A robot vacuum's fan sits in its dustbin and needs a housing. Datum: fan axis and the flat deck that closes the housing's open side; y is forward, x is to the right as seen from the deck, heights run from the deck.

- Air enters through a 28 mm hole in the deck.
- Impeller: 55 mm diameter, heights 0.7 to 10.7, 13,000 rpm, anticlockwise as seen from the deck.
- Motor: beyond the impeller, face at height 15, 28 mm diameter, 6 mm nose, two M2 holes 16 mm apart.
- Deck: 2.05 mm pilot holes at (36, 14), (-39, 14), (34, -16).
- Air must leave rearward, toward a grille behind y -60.
- A release button at (-8, -46.5) needs a seat for its spring, 3.4 mm inside diameter, and a stop at height 15 that stands a 20 N push.

A lid lies at height 27.5. 50,000 a year.

Air leaves the impeller all round and has to be gathered toward the rear, so the wall is a spiral. Its gap to the impeller grows from 2 mm to 8 mm and ends in an outlet about 60 mm wide and 13 mm high.

The deck serves as one side, so the part is a simple open cup that one core can form. The outlet's edge leans 3 degrees, where the mould halves shut on each other. ABS with 1.8 mm walls and a 2 mm floor is stiff enough for the small motor, which screws to that floor from inside.

Three lugs, 2 mm thick, take thread-forming 2.6 mm screws into the deck.

The floor runs on past the outlet as a shelf under the button. A 3.1 mm peg guides the spring, and the shelf's face is the stop. At 20 N and 7.5 mm of overhang, the 24 x 2 mm shelf alone sees about 9 MPa, and two ribs beneath stiffen it.

The model, in FreeCAD:

```python
"""Scroll. The fan axis is at x = 8, y = -107; the deck lies at z = 38, and heights run from it toward -z."""

import math
import FreeCAD as App
import Part
from FreeCAD import Vector

THIN = 2
DRAFT, SHUT = 0.6, 3  # degrees: usual draft, and the lean of edges along which the halves of a mould shut on each other
SMALL = (2.6, 8)
CLEAR = {SMALL: 3}
BIN_DECK = 38
FAN_AT = (8, -107)
FAN_Z = 23
FAN_D = 55
SCROLL_SCREWS = [(44, -93), (-31, -93), (42, -123)]
BUTTON_Y = -153.5
BUTTON_SIZE = (26, 15)


def polar(r, degrees, about=(0, 0)):
    return (about[0] + r * math.cos(math.radians(degrees)), about[1] + r * math.sin(math.radians(degrees)))


def bearing(a, b):
    return math.degrees(math.atan2(b[1] - a[1], b[0] - a[0]))


def link(a, b, r, z0, z1):
    """Two equal circles and their common tangents, from z0 to z1."""
    way = bearing(a, b)
    at = lambda centre, turn: Vector(*polar(r, way + turn, centre), z0)
    wire = Part.Wire([
        Part.Arc(at(a, 90), at(a, 180), at(a, 270)).toShape(),
        Part.LineSegment(at(a, 270), at(b, -90)).toShape(),
        Part.Arc(at(b, -90), at(b, 0), at(b, 90)).toShape(),
        Part.LineSegment(at(b, 90), at(a, 90)).toShape(),
    ])
    return Part.Face(wire).extrude(Vector(0, 0, z1 - z0))


def prism(corners, z0, z1, drafts):
    """A polygon (counterclockwise) at z0, narrowing toward z1 by the draft of each side."""
    normals = []
    for k, p in enumerate(corners):
        way = corners[(k + 1) % len(corners)] - p
        normals.append(Vector(-way.y, way.x, 0).normalize())
    insets = [abs(z1 - z0) * math.tan(math.radians(d)) for d in drafts]
    start, end = [], []
    for k, p in enumerate(corners):
        a, b, da, db = normals[k - 1], normals[k], insets[k - 1], insets[k]
        det = a.x * b.y - a.y * b.x
        start.append(Vector(p.x, p.y, z0))
        end.append(Vector(p.x + (da * b.y - db * a.y) / det, p.y + (db * a.x - da * b.x) / det, z1))
    return Part.makeLoft([Part.makePolygon(start + start[:1]), Part.makePolygon(end + end[:1])], True, True)


def drill(d, at, z0, z1):
    return Part.makeCylinder(d / 2, z1 - z0, Vector(at[0], at[1], z0))


OUTLET_Y, SPRING_PEG_Z = -146, 14.2


def scroll(wall, end, z1, end_draft, r=0):
    """The scroll from the deck to z1: two conical sectors and the outlet duct, with edges at z1 rounded by r."""
    at = lambda grow, way: Vector(*polar(FAN_D / 2 + grow + wall, way, FAN_AT), 0)
    tongue, top, side = at(2, -60 + 2 * wall), at(5.5, 90), at(8, 180)
    right = Part.Circle(tongue, at(3.5, 15), top)
    left = Part.Circle(top, at(6.7, 135), side)
    corner_l = Vector(-29 - wall, end, 0)
    corner_r = Vector(31 + 1.2 * wall + 0.6 * (OUTLET_Y - end), end, 0)

    # Mitre directions, inward from the joints at the top and at the left side
    u = ((right.Center - top).normalize() + (left.Center - top).normalize()).normalize()
    way = corner_l - side
    v = ((left.Center - side).normalize() + Vector(-way.y, way.x, 0).normalize()).normalize()

    def sector(circle):
        inset = (BIN_DECK - z1) * math.tan(math.radians(DRAFT))
        cone = Part.makeCone(circle.Radius, circle.Radius - inset, BIN_DECK - z1,
                             Vector(circle.Center.x, circle.Center.y, BIN_DECK), Vector(0, 0, -1))
        if r:
            cone = cone.makeFillet(r, [e for e in cone.Edges if abs(e.CenterOfMass.z - z1) < 0.01])
        return cone

    def block(*points):
        points = [Vector(q.x, q.y, z1 - 1) for q in points]
        return Part.Face(Part.makePolygon(points + points[:1])).extrude(Vector(0, 0, BIN_DECK - z1 + 2))

    hub = top + u * 25
    far = Vector(-60, -60, 0)
    right_part = sector(right).cut(block(top - u * 10, hub, Vector(-60, hub.y, 0), far))
    left_part = sector(left).common(block(top - u * 10, top + u * 30, side + v * 30, side - v * 10, far))

    # The duct's right wall runs on past the tongue, into the right sector
    run, gap = tongue - corner_r, side - corner_r
    inner = corner_r + run * ((gap.x * v.y - gap.y * v.x) / (run.x * v.y - run.y * v.x))
    duct = prism([corner_l, corner_r, inner, side], BIN_DECK, z1, [end_draft, DRAFT, 0, DRAFT])
    if r:
        duct = duct.makeFillet(r, [e for e in duct.Edges
                                   if abs(e.CenterOfMass.z - z1) < 0.01 and e.BoundBox.YLength > 20])
    return right_part.multiFuse([left_part, duct], 1e-5).removeSplitter()


FAN_MOTOR_SCREWS = [polar(8, way, FAN_AT) for way in (0, 180)]


def spring_shelf():
    y0 = BUTTON_Y - BUTTON_SIZE[1] / 2
    shelf = Part.makeBox(24, OUTLET_Y + 2 - y0, THIN, Vector(-12, y0, FAN_Z))
    return shelf.makeFillet(3, [e for e in shelf.Edges if e.BoundBox.ZLength > THIN / 2])


p = scroll(1.8, OUTLET_Y, FAN_Z, SHUT)
p = p.multiFuse([link(at, polar(FAN_D / 2, bearing(FAN_AT, at), FAN_AT), 4, BIN_DECK, BIN_DECK - THIN)
                 for at in SCROLL_SCREWS]).removeSplitter()
p = p.cut(scroll(0, OUTLET_Y - 2, FAN_Z + THIN, DRAFT, 0.8))

# Seat and guide of the latch's spring
guide = prism([Vector(7, BUTTON_Y - 5, 0), Vector(8.4, BUTTON_Y - 5, 0),
               Vector(8.4, OUTLET_Y + 7, 0), Vector(7, OUTLET_Y + 7, 0)], FAN_Z + 1, FAN_Z + 6, [DRAFT] * 4)
peg_length = FAN_Z - SPRING_PEG_Z
peg = Part.makeCone(3.1 / 2, 3.1 / 2 - peg_length * math.tan(math.radians(DRAFT)), peg_length,
                    Vector(0, BUTTON_Y, FAN_Z), Vector(0, 0, -1))
p = p.fuse(spring_shelf()).removeSplitter()
p = p.multiFuse([guide, guide.mirror(Vector(0, 0, 0), Vector(1, 0, 0)), peg]).removeSplitter()

holes = [drill(6.2, FAN_AT, FAN_Z, FAN_Z + THIN)]
holes += [drill(2.2, at, FAN_Z, FAN_Z + THIN) for at in FAN_MOTOR_SCREWS]
holes += [drill(CLEAR[SMALL], at, BIN_DECK - THIN, BIN_DECK) for at in SCROLL_SCREWS]
p = p.cut(holes)

result = p.removeSplitter()
Part.show(result)
```
